This outer shell closes the front top of a pool robot and carries its lifting handle; x runs from the middle, y toward the tail, z up from the floor. It stands on a band at z = 176 with screws from below at (±158, -77), (±112, -186) and (±156, -140), meets the lid at a plane through y = -64, z = 176 that leans 10 degrees forward going up, and takes the handle's feet at z = 220 on 4.2 mm screws at (±127, -90), (±126, -107) and (±125, -124), a panel pod of 148 × 46 mm with a 2 mm window, sloping 25 degrees through (0, -179, 180), whose light pipes run forward to a light bar in the band, a charging socket of 28 × 27 mm in the wall behind it at x = 51, z = 213.5, and two latch hooks, 3 mm thick, at x = ±48.5, which hang between y = -90 and -83 and swing about 4 mm forward to let go. Behind the room for the fingers under the latch stands a wall, 140 mm wide, at y = -100 and up to z = 238.5. A lift of 250 N acts at y = -173, in sun and chlorinated water; 40,000 are needed a year.

The shell must look like one surface and yet pass the lift into its screws. I mould it in ASA, which stands sun, with 3 mm walls.

Recess, back wall and haunches are one blended skin, so the handle's beds have no sharp step beside them. Half the lift tips each foot about its rear edge, near y = -79: 125 N × 94 mm over screws 11, 28 and 45 mm away puts about 180 N on the foremost. A flat 3 mm seat would bend between the screws, so ribs about 2 mm thick and 16 mm deep form a cell about 15 mm wide round each one, with room for a large washer.

The window lies in a 2 mm pocket, flush with the floor. The bosses for the screws from below run straight along the mould's draw. Fine ribs, 0.6 mm high, cover the outer slopes. Two slots of 5 × 11 mm in the deck let the latch hooks through, and a rib behind each stiffens the edge.

The model, in build123d:

```python
"""Front shell."""

import math
from functools import cache
from itertools import accumulate
from build123d import *

CUT, KEEP = Mode.SUBTRACT, Mode.INTERSECT
SIDES = (1, -1)  # left, right
WALL = 3
DRAFT, FINE = 1.0, 0.55  # the fine draft is for seats, bores and deep ribs
FAR = 600
PILOT = {2.9: 2.3, 3.5: 2.8, 4.2: 3.3}  # core holes for the thread-forming screws
CLEAR = {2.9: 3.2, 3.5: 3.9, 4.2: 4.6}
WAIST_Z, SEAT_Z, DECK_Z, LID_FLOOR_Z = 176, 220, 228.5, 232
CREASE_Z, CREASE_RISE = 186.5, 0.025
WAIST = [(x, y, WAIST_Z) for x, y in [(0, -208), (50, -207.5), (96, -204), (134, -194), (157, -177), (170, -148), (173, -90), (170, 0), (165, 90), (158, 148), (136, 184),
                                      (80, 197), (0, 200)]]
SHOULDER = [(0, -175, 220), (42, -175, 220), (80, -173, 220), (111, -167, 220), (129, -155, 220), (141, -132, 221), (146, -85, 225), (139, 0, 233), (130, 88, 242),
            (121, 135, 246), (103, 163, 249), (60, 174, 250), (0, 177, 250)]
BROW = [(0, -140), (33, -140), (62, -138), (86, -134), (99, -125), (106, -110), (108, -78), (101, 0), (93, 85), (87, 118), (72, 139), (42, 148), (0, 151)]
CROWN_Z, CROWN_RISE, CROWN_SAG, CROWN_R = 259, 0.08, 0.00027, 750
RIB_PITCH, RIB_HEIGHT = 5.5, 0.6
SEAM_Y, SEAM_LEAN, SEAM_GAP = -64, 10, 0.6
RAMP_Y = 148
RAMP_Z = 263.4
RAMP_SAG = 0.0014
RAMP_R = 600
HANDLE = [((117, -78, 238), (147, -76, 224), 22), ((114, -99, 238.5), (144, -107, 224), 21), ((108, -122, 242), (138, -139, 226.5), 17),
          ((98, -141, 248), (122, -168, 235.5), 13),
          ((78, -152, 253), (95, -181, 244), 12), ((42, -156, 257), (50, -188, 251.5), 12), ((0, -157, 258.5), (0, -189, 253.5), 12)]
HANDLE_FOOT = [(119, -79.5), (144.5, -78.5), (141.5, -106), (134, -133), (124, -132), (118, -123), (118.5, -100)]
ROOT_SCREWS = [(127, -90), (126, -107), (125, -124)]
BOTTOM_GATE = (134, -107)
ROOT_RIB, ROOT_RIB_DEPTH, ROOT_CELL = 2, 16, 17  # ribs round the washers under each root of the handle
PANEL_SLOPE, PANEL_AT, FOLD_Y, BACK_WALL_SLOPE = 25, (0, -179, 180), -146, 56
WINDOW = [(40, -31.8), (82, -29), (81, -11), (75, 24), (71, 28.2)]  # the left half of its outline
WINDOW_THICKNESS = 2
RECESS = [(-230, 80, 86, (100, -230, 167), (126, -230, 192), (140, -230, 200)),
          (-195, 79, 86, (100, -195, 183), (120, -195, 208), (140, -195, 212)),
          (-160, 72, 81, (96, -162, 199), (116, -164, 219), (140, -164, 219)),
          (FOLD_Y, 64, 80, (95, -150, 206), (112, -153, 222.5), (140, -153, 221)),
          (-137, 60, 81, (95, -142, 215), (110, -144, 225), (140, -143, 222.5)),
          (-128, 60, 82, (96, -132, 224), (110, -135, 227), (140, -133, 223.5)),
          (-123.7, 60, 83, (97, -125, DECK_Z), (112, -125, DECK_Z), (140, -123, 224)),
          (-116, 60, 83, (99, -116, DECK_Z), (122, -114, DECK_Z), (140, -112, 224)),
          (-50, 60, 83, (102, -50, DECK_Z), (126, -50, DECK_Z), (140, -50, 224))]
FINGER_WALL = (140, -100, 238.5)
SHELL_SCREWS, TIE_SCREW = [(158, -77), (112, -186)], (156, -140)
LATCH = (-84, 239)
LATCH_X = 47
TRAY = (148, 46, 15)
SOCKET_X, SOCKET_Z, SOCKET_FACE = 51, 213.5, (28, 27)


def slope(degrees):
    return math.tan(math.radians(degrees))


def polar(r, degrees, about=(0, 0)):
    return about[0] + r * math.cos(math.radians(degrees)), about[1] + r * math.sin(math.radians(degrees))


def both(points):
    """The points and their mirror images across the middle."""
    return [(s * p[0], *p[1:]) for p in points for s in SIDES]


def room(x=(-FAR, FAR), y=(-FAR, FAR), z=(-FAR, FAR)):
    """A box between the given limits, endless where none are given."""
    (x0, x1), (y0, y1), (z0, z1) = sorted(x), sorted(y), sorted(z)
    return Solid.make_box(x1 - x0, y1 - y0, z1 - z0, Plane((x0, y0, z0)))


def peg(d, z0, z1, at=(0, 0), draft=DRAFT):
    """A round boss or hole, d across at z0, that narrows toward z1."""
    length, plane = abs(z1 - z0), Plane((*at, z0), x_dir=(1, 0, 0), z_dir=(0, 0, z1 - z0))
    return Solid.make_cone(d / 2, d / 2 - length * slope(draft), length, plane) if draft else Solid.make_cylinder(d / 2, length, plane)


def rod(d, z0, z1, at=(0, 0)):
    return peg(d, z0, z1, at, 0)


def drafted(face, z0, z1, draft=DRAFT):
    """A plan outline, true at z0, drawn toward z1 with draft."""
    face = face if face.normal_at().Z > 0 else -face
    up = (0, 0, abs(z1 - z0))
    solid = Solid.extrude_taper(face, up, draft) if draft else Solid.extrude(face, up)
    return Pos(0, 0, z0) * (solid if z1 > z0 else solid.mirror(Plane.XY))


def plan(points, r=0):
    face = Face(Wire.make_polygon(points))
    return face.fillet_2d(r, face.vertices()) if r else face


def rounded(w, l, r=0, at=(0, 0)):
    return plan([(at[0] + i * w / 2, at[1] + j * l / 2) for i, j in ((-1, -1), (1, -1), (1, 1), (-1, 1))], r)


def block(w, l, z0, z1, at=(0, 0), r=0, draft=DRAFT):
    """A pad or pocket, w x l at z0, that narrows toward z1."""
    return drafted(rounded(w, l, r, at), z0, z1, draft)


def across(profile, x0, x1):
    """A side profile of (y, z) points, drawn from x0 to x1."""
    return Solid.extrude(plan([(x0, y, z) for y, z in profile]), (x1 - x0, 0, 0))


def turned(profile):
    """A profile of (r, z) points turned about z."""
    return Solid.revolve(plan([(r, 0, z) for r, z in profile]), 360, Axis.Z)


def lofted(*outlines):
    return Solid.make_loft([o if isinstance(o, Wire) else Wire.make_polygon(o) for o in outlines], ruled=True)


def pair(solid):
    return [solid, solid.mirror(Plane.YZ)]


def pilot(size, z0, z1, at=(0, 0)):
    """The core hole for a thread-forming screw, with its lead-in."""
    way, r = math.copysign(1, z1 - z0), PILOT[size] / 2 + 0.05
    return Pos(*at) * turned([(0, z0), (r + 0.4, z0), (r, z0 + way * 0.6), (r - abs(z1 - z0) * slope(FINE), z1), (0, z1)])


def knots(half):
    """Distances from the nose to each station, round the left side and back along the right."""
    ring = [*half, *[(-p[0], *p[1:]) for p in half[-2::-1]]]
    return list(accumulate(map(math.dist, ring, ring[1:]), initial=0))


KNOTS, BREAKS = knots(WAIST), [3, 6, 9, 11, 13, 15, 18, 21, 27]


def outline(half, steps=KNOTS):
    """The closed, smooth curve through a half's stations and their mirror images."""
    return Edge.make_spline([*half, *[(-x, y, z) for x, y, z in half[-2:0:-1]]], periodic=True, parameters=steps)


def stretches(half):
    """The outline as eight curves: nose, corners, sides and tail."""
    curve, points = outline(half).geom_adaptor(), [*half, *[(-x, y, z) for x, y, z in half[-2:0:-1]]]
    runs = [range(a, b + 1) for a, b in zip(BREAKS, BREAKS[1:])]
    knot = lambda k: KNOTS[k % 24] + KNOTS[-1] * (k // 24)
    return [Edge.make_spline([points[k % 24] for k in run], [Vector(curve.DN(KNOTS[k % 24], 1)) for k in (run[0], run[-1])], parameters=[knot(k) for k in run],
                             scale=False) for run in runs]


def skin(halves):
    """Ruled faces from each outline to the next."""
    rings = [stretches(half) for half in halves]
    return [Face.make_surface_from_curves(a, b) for low, high in zip(rings, rings[1:]) for a, b in zip(low, high)]


def tangent(half, k):
    return Vector(1 if k == 0 else -1, 0, 0) if k in (0, len(half) - 1) else (Vector(half[k + 1]) - Vector(half[k])).normalized() + (Vector(half[k]) - Vector(half[k - 1])).normalized()


def grown(half, by, z=None, up=0):
    """The stations moved outward in plan, and set to a height or raised."""
    out = [Vector(p) + Vector(tangent(half, k).Y, -tangent(half, k).X).normalized() * by for k, p in enumerate(half)]
    return [(p.X, p.Y, p.Z + up if z is None else z) for p in out]


def at_height(low, high, z, rise=0):
    """Where the straight lines from one outline to the next pass a height, which may rise toward the tail."""
    above = lambda p: p[2] - z - rise * p[1]
    return [tuple(Vector(a) + (Vector(b) - Vector(a)) * (above(a) / (above(a) - above(b)))) for a, b in zip(low, high)]


def sunk(halves, wall):
    """Outlines of the surface one wall inside the ruled surface through the given ones."""
    def inside(i, k):
        normals = [tangent(halves[i], k).cross(Vector(halves[j + 1][k]) - Vector(halves[j][k])).normalized() for j in (i - 1, i) if 0 <= j < len(halves) - 1]
        return tuple(Vector(halves[i][k]) - (normals[0] + normals[-1]) * (wall / (1 + normals[0].dot(normals[-1]))))
    return [[inside(i, k) for k in range(len(half))] for i, half in enumerate(halves)]


def smooth_body(halves):
    return Solid(Shell([*skin(halves), *[Face(Wire(stretches(half))) for half in (halves[0], halves[-1])]]))


def ribbed_body(halves, heights, first, last):
    """The ruled body with fine ribs up its slopes, between two distances from the nose along the waist."""
    count, outlines = 2 * round((last - first) / RIB_PITCH), []
    for half, height in zip(halves, heights):
        curve, points = outline(half).geom_adaptor(), []
        for k in range(count + 1):
            u = (first + (last - first) * k / count) % KNOTS[-1]
            way = Vector(curve.DN(u, 1))
            points.append(Vector(curve.Value(u)) + Vector(way.Y, -way.X).normalized() * (height * (k % 2)))
        outlines.append(points)
    return lofted(*outlines)


def crown_z(x, y):
    return CROWN_Z + CROWN_RISE * y - CROWN_SAG * y * y - x * x / (2 * CROWN_R)


def ramp_z(x, y):
    return RAMP_Z - RAMP_SAG * (y - RAMP_Y) ** 2 - x * x / (2 * RAMP_R)


def ahead_of_seam(gap=0):
    y = SEAM_Y + gap
    return across([(y + (WAIST_Z - z) * slope(SEAM_LEAN), z) for z in (100, 320)] + [(-300, 320), (-300, 100)], -300, 300)


def panel_z(y):
    return PANEL_AT[2] + (y - PANEL_AT[1]) * slope(PANEL_SLOPE)


def recess_z(y):
    """The middle profile of the front shell: the panel's floor, the back wall and the deck."""
    return min(max(panel_z(y), panel_z(FOLD_Y) + (y - FOLD_Y) * slope(BACK_WALL_SLOPE)), DECK_Z)


def spans(points):
    """Control points of the parabolas that round off a polygon, from the middle of each side to the middle of the next."""
    joints = [points[0], *[(a + b) / 2 for a, b in zip(points[1:-2], points[2:-1])], points[-1]]
    return list(zip(joints, points[1:-1], joints[1:]))


def under_net(net, foot):
    """The solid under the smooth surface of a control net whose four borders each lie in an upright plane."""
    strips = zip(*[spans(row) for row in net])
    faces = [Face.make_bezier_surface(poles) for strip in strips for poles in zip(*map(spans, zip(*strip)))]
    ground = lambda p: Vector(p.X, p.Y, foot)
    for border in (net[0], net[-1], [row[0] for row in net], [row[-1] for row in net]):
        a, b = border[0], border[-1]
        faces.append(Face(Wire([*[Edge.make_bezier(*span) for span in spans(border)], *Wire.make_polygon([b, ground(b), ground(a), a], close=False).edges()])))
    return Solid(Shell([*faces, plan([ground(p) for p in (net[0][0], net[0][-1], net[-1][-1], net[-1][0])])]))


@cache
def under_recess(wall=0):
    """All that lies under the front shell's top, or one wall further down; the floor is thicker by the window's pocket."""
    halves = [[(inner, y, recess_z(y)), (foot, y, recess_z(y)), *flank, (190, flank[-1][1], flank[-1][2] - 8)] for y, inner, foot, *flank in RECESS]
    net = [[Vector(-x, y, z) for x, y, z in half[::-1]] + [Vector(p) for p in half] for half in halves]
    def inside(j, i):
        p, depth = net[j][i], wall * (1.6 if net[j][i].Y < FOLD_Y and abs(net[j][i].X) < 90 else 1)
        normals = [((net[j][i + a] - p) * a).cross((net[j + b][i] - p) * b).normalized() for a in SIDES for b in SIDES if 0 <= i + a < len(net[j]) and 0 <= j + b < len(net)]
        mean = sum(normals, Vector()) / len(normals)
        return p - (mean / mean.dot(mean) if len(normals) == 4 else Vector(0, 0, 1 / mean.Z)) * depth
    return under_net([[inside(j, i) for i in range(len(row))] for j, row in enumerate(net)], 120)


LIP = grown(WAIST, -0.4)
CREASE = [(x, y, CREASE_Z + CREASE_RISE * y) for x, y, _ in grown(WAIST, 1.6)]
LID_EDGE = [(x, y, ramp_z(x, y) + 2 - x / 70 if y > 130 else crown_z(x, y) - WALL - 0.6) for x, y in BROW]
LID_FLOOR = [(0.8 * x, 0.93 * y, LID_FLOOR_Z + WALL) for x, y in BROW]
PANEL = Plane(PANEL_AT, x_dir=(1, 0, 0), z_dir=(0, *polar(1, 90 + PANEL_SLOPE))).location
SOCKET = Plane((SOCKET_X, FOLD_Y + (SOCKET_Z - panel_z(FOLD_Y)) / slope(BACK_WALL_SLOPE), SOCKET_Z), x_dir=(1, 0, 0), z_dir=(0, *polar(1, 90 + BACK_WALL_SLOPE))).location


def top_halves(wall=0, lid=True):
    """Outlines of the lid shell or of the front shell, outside or one wall further in."""
    slopes = [CREASE, SHOULDER, LID_EDGE, LID_FLOOR] if lid else [CREASE, SHOULDER]
    if wall:
        slopes = sunk(slopes, wall)
        slopes[0] = at_height(slopes[0], slopes[1], CREASE_Z + wall / 2, CREASE_RISE)
    slopes[-1] = [(x, y, LID_FLOOR_Z + WALL - wall) for x, y, _ in slopes[-1]] if lid else at_height(*slopes, DECK_Z + 1)
    return [grown(slopes[0], 0.25, WAIST_Z - 4) if wall else LIP, *slopes]


def trough():
    """The outline within which the recess dips into the waist band."""
    return smooth_body([grown(WAIST, -4.6, 150), grown(WAIST, -3.8, WAIST_Z + 1)])


def shell_openings():
    """The hole for the panel's tray and its light pipes, and the notch that lets air out from under the deck."""
    mouth = lambda z, more: Pos(0, more / 2 - 8, z) * rounded(TRAY[0] + 1 + more / 3.5, TRAY[1] + 17 + more, 6).outer_wire()
    notch = Edge.make_bezier(*[(x, -142, z) for x, z in ((-8.2, DECK_Z + 1), (-6.8, 212), (6.8, 212), (8.2, DECK_Z + 1))])
    trench = Solid.extrude(Face(Wire([notch, Edge.make_line(notch @ 1, notch @ 0)])), (0, 30, 0))
    return [PANEL * lofted(mouth(-5.6, 0), mouth(-1.6, 2.3)), trench.intersect(block(30, 30, 214, DECK_Z + 2, (0, -136), draft=-4)).solid()]


def window_pocket(more=0):
    """The window lies flush in the floor of the recess."""
    half = [PANEL * Pos(x + 0.2 + more, y + 0.2 + more, -WINDOW_THICKNESS) for x, y in [(WINDOW[1][0] + 0.6, -42), *WINDOW[2:]]]
    edge = [(s * at.position.X, at.position.Y) for s in SIDES for at in half[::s]]
    return drafted(plan(edge), 180, 200, -1).fuse(drafted(plan(edge), 180, 150)).intersect(PANEL * room(z=(-WINDOW_THICKNESS - more, 2.5))).solid()


def handle_seats(play=0.7, down=0):
    """The beds of the handle's roots in the haunches, open toward the lid."""
    rise, rows = Vector(0, 0.04, 1) * 20, []
    for arc in handle_arcs(-1, -play):
        flare = (arc[-1] - arc[0]) * 0.05
        corners = [arc[-1], arc[-1] + rise + flare, arc[0] + rise - flare, arc[0]]
        rows.append([arc, *map(list, zip(corners, corners[1:]))])
    onward = Solid.extrude(Face(Wire([Edge.make_bezier(*side) for side in rows[0]])), (1, 12, 0))
    foot = drafted(Face(plan(HANDLE_FOOT).outer_wire().offset_2d(play - 0.3, Kind.INTERSECTION)), SEAT_Z - down - 1, DECK_Z + 1, -3)
    return handle_tube(list(zip(*rows))).fuse(*pair(onward), *pair(foot)).intersect(room(z=(SEAT_Z - down, DECK_Z + 2))).solids()


def root_ribs():
    """A cell round each washer under the handle's left root; the cross ribs run out into the shell's slope.
    A lift of 250 N pulls the foremost screw with 180 N, and bends the seat with 21 MPa."""
    top, foot, (x, y) = DECK_Z - 1, SEAT_Z - WALL - ROOT_RIB_DEPTH, ROOT_SCREWS[1]
    inner = x - ROOT_CELL / 2 - 1
    cross = [block(60, ROOT_RIB + 0.5, top, foot, (inner + 30, y + k * ROOT_CELL), draft=FINE) for k in (-1.5, -0.5, 0.5, 1.5)]
    return [*cross, *[block(ROOT_RIB + 0.5, 3 * ROOT_CELL + 1, top, foot + 1, (at, y), draft=FINE) for at in (inner + 0.6, 2 * x - inner)]]


@cache
def make_front_shell():
    width, wall_y, top = FINGER_WALL
    with BuildPart() as inside:
        add(smooth_body(top_halves(WALL, False)))
        add(under_recess(WALL), mode=KEEP)
        add([*[peg(7.8, WAIST_Z, DECK_Z, at, -FINE).cut(pilot(4.2, WAIST_Z, DECK_Z, at)) for at in both([*SHELL_SCREWS, TIE_SCREW])],
             *pair(block(72, 2.2, DECK_Z - 2, SEAT_Z - 2, (LATCH_X + 33, LATCH[0] + 8.5)))], mode=CUT)  # ribs behind the latch's slots
        add([*handle_seats(WALL + 0.5, WALL), *[s for rib in root_ribs() for s in pair(rib)]], mode=CUT)
    with BuildPart() as shell:
        add(ribbed_body(top_halves(0, False), (RIB_HEIGHT,) * 3, -335, 335))
        add(trough().cut(under_recess(WALL)))
        add(ahead_of_seam(-SEAM_GAP / 2), mode=KEEP)
        add(under_recess(), mode=KEEP)
        add(inside.part, mode=CUT)
        add([block(width, 2.4, DECK_Z - 1, top, (0, wall_y)), peg(5, DECK_Z - 1, top, (0, wall_y + 1.6))])  # the post takes the sprue
        add([window_pocket(), *handle_seats(), rod(6, SEAT_Z - 0.7, SEAT_Z + 0.1, BOTTOM_GATE)], mode=CUT)
        add([*shell_openings(),
             *[rod(CLEAR[4.2], SEAT_Z - 4, SEAT_Z + 1, at) for at in both(ROOT_SCREWS)],
             *[block(5, 11, DECK_Z - 4, DECK_Z + 1, (s * (LATCH_X + 1.5), LATCH[0] - 6.5), 0.6, 0) for s in SIDES],
             SOCKET * block(SOCKET_FACE[0] + 0.3, SOCKET_FACE[1] + 0.3, 1, -5, r=3.1, draft=0)], mode=CUT)
    return shell.part


def handle_arcs(rise, wall=0):
    """Control points across the handle at each station, above (1) or below (-1) the joint of its skins, outside or one wall further in."""
    arcs = []
    for inner, outer, depth in [*HANDLE, *[((-a[0], *a[1:]), (-b[0], *b[1:]), d) for a, b, d in HANDLE[-2::-1]]]:
        way, up = (Vector(outer) - Vector(inner)).normalized(), Vector(0, -0.04, rise)
        a, b = Vector(inner) + way * wall + up * 0.1, Vector(outer) - way * wall * (1.1 if rise > 0 else 1.3) + up * 0.1
        swell = [(0.03, 7), (0.5, 8), (0.97, 6.5)] if rise > 0 else [(0.03, 1.15 * depth), (0.35, 1.45 * depth), (0.88, 0.55 * depth)]
        arcs.append([a, *[a + (b - a) * t + up * (h - 1.2 * wall) for t, h in swell], b])
    return arcs


def handle_tube(sides):
    """The solid between curves, given by their control points at each station, that follow each other round its section."""
    steps = [(b[0] - a[0]).length + (b[-1] - a[-1]).length for a, b in zip(handle_arcs(1), handle_arcs(1)[1:])]
    faces = [Face(Wire([Edge.make_bezier(*rows[k]) for rows in sides])) for k in (0, -1)]
    for rows in sides:
        rates = [[(q - p) / sum(steps[max(k - 1, 0):k + 1]) for p, q in zip(rows[max(k - 1, 0)], rows[min(k + 1, len(steps))])] for k in range(len(rows))]
        faces += [Face.make_bezier_surface([rows[k], [p + r * (h / 3) for p, r in zip(rows[k], rates[k])], [p - r * (h / 3) for p, r in zip(rows[k + 1], rates[k + 1])],
                                            rows[k + 1]]) for k, h in enumerate(steps)]
    return Solid(Shell(faces))


result = make_front_shell()
```
